- Needed: 15,000 a year, one for each hand-held repeating pipette.
- Job: the face that the thumb presses for every dose, often dozens in a row. It passes the force to the plunger's stem and closes the stem's open end.
- Datum: the stem's end face, a ring of 11.5 mm outside and 7.9 mm inside diameter.
- Surrounding button ring: its rim, 17.9 mm across, lies 0.7 mm below the datum. Inside is a recess of 14.4 mm diameter with its floor 3.7 mm below the datum. A groove 0.3 mm deep runs round the recess, deepest 2.2 to 2.4 mm below the datum, with a 45° flank above.
- Load: up to 40 N from the thumb, downward. It must not come off in handling.
- Surroundings: 4 to 40 °C, bare or gloved hands, wiping with warm water or isopropanol.

Forty newtons must reach the stem without loading the snap that keeps this cap in place. The middle of the underside therefore bears on the stem's end: 40 N over 55 mm² is 0.7 MPa. The underside of the outer edge lies 0.5 mm below the datum, which leaves a gap of 0.2 mm above the button's rim. At 0.7 mm it would be level with the rim, and a slightly high rim would take the force in place of the stem.

The plate is 1.8 mm thick there and spans the stem's 7.9 mm hole. With the thumb's load spread over the hole, bending is about 1.25 × (40 / 49) × (3.95 / 1.8)² = 5 MPa, which is low for PA6. That material is also tough enough for the snap.

A spigot with a wall of about 1.1 mm goes down between stem and button. It stands at least 0.3 mm clear of the stem and ends 0.2 mm above the recess's floor, so it cannot hold the cap off the stem. Its 0.3 mm bead snaps into the button's groove.

The cap is injection moulded, with two side splits to form the bead. The outside is 17.7 mm across, 0.1 mm a side smaller than the button's rim. The upper edge is rounded to 2 mm for the thumb.

The model, in build123d:

```python
"""Button top. Z runs up the stem's axis; the datum, the stem's end face, is at Z = 191.2."""

import math
from build123d import *

RUN = 0.2
RING = 0.3
STEM_TOP = 191.2
BUTTON_RIM = 190.5
BUTTON_TOP = 193
BUTTON_D = 18.5
BUTTON_RECESS = 14.4
RECESS_Z = 187.5
TOP_RING_Z = 189


def turned(*points):
    """A solid of revolution about Z from (radius, z) points."""
    with BuildPart() as solid:
        with BuildSketch(Plane.XZ):
            Polygon(*points, align=None)
        revolve()
    return solid.part


def snap_ring(r, z, height=RING, lead=1):
    """A bead on radius r with its crest at z, or its groove; the long slope leads in, the short one holds"""
    root, hold = r - math.copysign(0.3, height), z - abs(height) * lead
    return turned((root, hold), (r, hold), (r + height, z), (r + height, z + 0.2 * lead), (r, z + 1.1 * lead), (root, z + 1.1 * lead))


r, seat = BUTTON_D / 2 - 0.4, BUTTON_RECESS / 2
with BuildPart() as top:
    # The outer edge stays clear of the button's rim, so that the stem takes the thumb's force
    add(turned((0, BUTTON_TOP), (r, BUTTON_TOP), (r, BUTTON_RIM + RUN), (seat, BUTTON_RIM + RUN), (seat, RECESS_Z + RUN), (seat - 1.05, RECESS_Z + RUN),
               (seat - 1.15, STEM_TOP), (0, STEM_TOP)))
    fillet(top.edges().filter_by(GeomType.CIRCLE).group_by(Axis.Z)[-1], 2)
    add(snap_ring(seat, TOP_RING_Z, RING, -1))

result = top.part
```
